A robot's track is tensioned by moving its front idler. This part carries the idler's axle and slides along the hull. Distances in mm: x rearward from the axle, height from the hull's face.

- Axle: 20 spigot, 6 long; 54 flange at height 20; six M6 screws on a 42 circle.
- Two supports, 24 long, at x 82 and 261, carry the part at height 2.
- Bridges over them are 40.2 wide inside, with ceilings at 20.2 (front) and 14.2 (rear).
- An M10 jack screw, at height 38, pushes and pulls the part. Nuts on it start at x 162.6, and a 45 spring with its seat at x 171. A jam nut 8.4 thick locks it to this part.
- Travel: 24 forward, 20 back, then 7 more in recoil together with screw and spring.
- Load: 3,300 N rearward at height 75.
- Grit and water; 60 a year.

The track pulls at height 75, far outside the slide, so bending decides the section. At the front bridge the moment is 3,300 × (75 − 11) = 211 N m. A body 40 wide and 18 thick has a modulus of 2,160 mm³, which gives about 98 N/mm². Aluminium 7075-T6 carries that easily, and hard anodising gives the sliding faces a wear surface.

The part is milled from plate in three set-ups. Its head widens to 56 mm to back the axle's flange, with a 20 mm bore and six M6 threads.

A lug takes the jack screw in an M10 thread 16 mm long. It stands from x 118 to 134: the front bridge needs 24 mm of travel ahead of it, and the jam nut and 20 mm of travel fit behind.

Behind the lug the tail drops to height 14, and sees about 100 N/mm² too. The spring reaches down to 38 − 22.5 = 15.5, so a full-height tail would foul it.

The model, in CadQuery:

```python
"""Idler slide."""

import cadquery as cq

RAIL_T = 20
AXLE_D = 20
AXLE_FLANGE = 54
AXLE_PCD = 42
SLIDE_W = 40
SLIDE_END = 292
TAIL_TOP = 14
SHOE_T = 2
JACK_W = 38
GUIDE_X = 82
GUIDE = (24, 84, 26)
TAKE_UP = 24
SLIDE_LUG = [GUIDE_X + GUIDE[0] / 2 + TAKE_UP + x for x in (0, 16)]

head, half = AXLE_FLANGE / 2 + 1, SLIDE_W / 2
side = [(-head, head, head - 1), (22, head, 20), (36, half, 10), (SLIDE_END, half, 3)]

slide = (
    cq.Workplane("XY", origin=(0, 0, SHOE_T))
    .polyline([(x, -y) for x, y, r in side] + [(x, y) for x, y, r in side[::-1]])
    .close()
    .extrude(RAIL_T - SHOE_T)
)
for x, y, radius in side:
    corners = cq.selectors.BoxSelector((x - 1, -y - 1, SHOE_T), (x + 1, y + 1, RAIL_T))
    slide = slide.edges("|Z").edges(corners).fillet(radius)

tail = cq.Workplane("XY", origin=(SLIDE_LUG[1], 0, TAIL_TOP)).box(
    SLIDE_END - SLIDE_LUG[1], SLIDE_W, RAIL_T - TAIL_TOP, centered=(False, True, False)
)
lug = cq.Workplane("XY", origin=(SLIDE_LUG[0], 0, RAIL_T)).box(
    SLIDE_LUG[1] - SLIDE_LUG[0], SLIDE_W, JACK_W + 11 - RAIL_T, centered=(False, True, False)
)
jack_bore = (
    cq.Workplane("YZ", origin=(SLIDE_LUG[0], 0, JACK_W))
    .circle(10 / 2)
    .extrude(SLIDE_LUG[1] - SLIDE_LUG[0])
)
slide = slide.cut(tail).union(lug).cut(jack_bore)

axle_seat = (
    cq.Workplane("XY")
    .circle(AXLE_D / 2)
    .extrude(RAIL_T)
    .polarArray(AXLE_PCD / 2, 0, 360, 6)
    .circle(6 / 2)
    .extrude(RAIL_T)
)
slide = (
    slide.cut(axle_seat)
    .edges(cq.selectors.NearestToPointSelector((0, 0, RAIL_T)))
    .chamfer(0.5)
)

result = slide
```
